Measured from the floor under the middle of a sweeping robot's drive axle (x left, y rearward, z up), this deck bridges from the battery well's wall at x = 66 mm to the side plate at x = 247, both of them steel, and takes 105 N of castor load from the well to the plate. A side-brush gearmotor stands on it at (192, −305, 132), its axis leaning 5° forward, with a 25 mm pilot, four M5 threads on a 40 mm circle and a 50 mm hub turning 7 mm below its seat; a relay with two M4 screws 62 mm apart sits beside it at x = 110. Behind, on a level at z = 136, stand an M6 battery post at (78, −226) and a control box held down by six M3 standoffs at x = 100, 192 and 232, y = −242 and −148; 400 are made a year.

One sheet has to give a leaning seat, a level seat and a stiff bridge. I cut it from 3 mm S235 by laser, bend it twice, and coat it with the welded frame.

A shallow 5° bend near y = −258 makes the front lean with the brush axis, so the gearmotor needs no wedge. The sheet leaves 4 mm over the turning hub, but the heads of the gearmotor's screws hang in that gap. M5 button heads, 2.75 mm high, leave 1.25 mm; cap heads, 5 mm high, would strike the hub and must not be fitted.

The castor load would bend a flat sheet. A flange along the rear edge, 26 mm deep overall, has 3 × 26³ / 12 = 4,400 mm⁴, against 470 mm⁴ for the 208 mm wide flat. Its ends are welded to well and side plate.

M3 standoffs screw into tapped holes, since the sheet is as thick as the thread. M4 and M6 get clinch nuts. A 60 × 70 mm opening under the control box saves weight.

CAD program (build123d, mm):

```python
"""Left wing. The deck over a side brush. Its front leans with the brush's axis; the flange along its rear carries the castor's load from the well to the side plate."""

import math
from build123d import *

SIDES = (1, -1)
FRONT_WELL = (116, -226, 255)


def both(points):
    return [(s * p[0], *p[1:]) for p in points for s in SIDES]


def ring_of(count, radius, start=45):
    return [(radius * math.cos(a), radius * math.sin(a)) for a in (math.radians(start + 360 * k / count) for k in range(count))]


THICK = 3
THICK_R = 3
CLEAR = {3: 3.4, 4: 4.5, 5: 5.5, 6: 6.6, 8: 9}
CLINCH = {3: 4.2, 4: 5.4, 5: 6.4, 6: 8.7}  # holes for clinch nuts: sheet alone holds a thread only where it is as thick as the screw


def strip(line, thickness, radius):
    """The section of a bent sheet, about its middle line."""
    points = [Vector(*p) for p in line]
    normals = [Vector(a.Y - b.Y, b.X - a.X).normalized() for a, b in zip(points, points[1:])]
    mitres = [normals[0], *((a + b) / (1 + a.dot(b)) for a, b in zip(normals, normals[1:])), normals[-1]]
    left, right = ([p + m * (s * thickness / 2) for p, m in zip(points, mitres)] for s in SIDES)
    with BuildSketch() as section:
        with BuildLine():
            Polyline(*left, *right[::-1], close=True)
        make_face()
        for k in range(1, len(points) - 1):
            inner, outer = (left[k], right[k]) if normals[k - 1].cross(normals[k]).Z > 0 else (right[k], left[k])
            fillet(section.vertices().sort_by_distance(outer)[0], radius + thickness)
            fillet(section.vertices().sort_by_distance(inner)[0], radius)
    return section.sketch


def pins(rows, depth=9):
    """Cutters for through holes: rows of (places, diameter)."""
    return [place * Solid.make_cylinder(d / 2, 2 * depth, Plane((0, 0, -depth))) for places, d in rows for place in places]


def flat(z, points):
    return [Pos(x, y, z) for x, y in points]


def grid(xs, ys):
    return [(x, y) for x in xs for y in ys]


PLATE_X = 247
WING_Z = 133
WING_YS = (-345, -137)
WING_TOP = WING_Z + THICK
WING_FLANGE_Z = 110  # the lower edge of the flange along each wing's rear
WELL_HALF = 66
BRUSH_X = 192
BRUSH_Y = -303
BRUSH_Z = 108
BRUSH_TILT = 5
MOTOR_SEAT = 24
GEAR_PCD = 40
GEAR_PILOT = 25
SLOPE = Pos(0, BRUSH_Y, BRUSH_Z) * Rot(BRUSH_TILT, 0, 0) * Pos(0, 0, MOTOR_SEAT)  # on top of the wings' leaning part
POST_X = 78
BAR_Y = FRONT_WELL[1]
BOX_X = 166
BOX_Y = -195
STACK, BOARD_SPARE = grid((-66, 26), (-47, 47)), grid((66,), (-47, 47))
SHELF_POSTS = grid((-70, 70), (-48, 48))
SERVO_PITCH = 136
CONTACTOR_X, FUSE_BOX_X, CHARGE_RELAY_X, LUG_PITCH = -95, -140, 110, 62
UNIT_XS = {1: [CHARGE_RELAY_X], -1: [CONTACTOR_X, FUSE_BOX_X]}
side = 1

lean = math.radians(BRUSH_TILT)
seat = (SLOPE * Pos(0, 0, -THICK / 2)).position
knee = seat.Y + (WING_Z + THICK / 2 - seat.Z) / math.tan(lean)
rear, level = WING_YS[1] - THICK / 2, WING_Z + THICK / 2
section = strip([(WING_YS[0], seat.Z + (WING_YS[0] - seat.Y) * math.tan(lean)), (knee, level), (rear, level), (rear, WING_FLANGE_Z)], THICK, THICK_R)
motor = SLOPE * Pos(side * BRUSH_X, 0, 0)
rows = [([motor], GEAR_PILOT + 0.3), ([motor * Pos(p) for p in ring_of(4, GEAR_PCD / 2)], CLEAR[5]), ([Pos(side * POST_X, BAR_Y, WING_TOP)], CLINCH[6])]
rows.append(([SLOPE * Pos(x, k * LUG_PITCH / 2, 0) for x in UNIT_XS[side] for k in SIDES], CLINCH[4]))
if side > 0:
    rows.append((flat(WING_TOP, [(BOX_X + x, BOX_Y + y) for x, y in STACK + BOARD_SPARE]), 3))
else:
    rows += [(flat(WING_TOP, [(x - BOX_X, BOX_Y + y) for x, y in points]), d) for points, d in ((SHELF_POSTS, 3), (both([(SERVO_PITCH / 2, 0)]), CLINCH[4]))]
cutters = pins(rows)
with BuildPart() as wing:
    extrude(Plane.YZ.offset(side * WELL_HALF) * section, amount=PLATE_X - WELL_HALF, dir=(side, 0, 0))
    with BuildSketch(Plane.XY.offset(WING_Z)):
        with Locations((side * BOX_X, BOX_Y)):
            RectangleRounded(*((60, 70) if side > 0 else (90, 60)), 10)  # saves weight
    extrude(amount=THICK, mode=Mode.SUBTRACT)
    add(cutters, mode=Mode.SUBTRACT)

result = wing.part
```
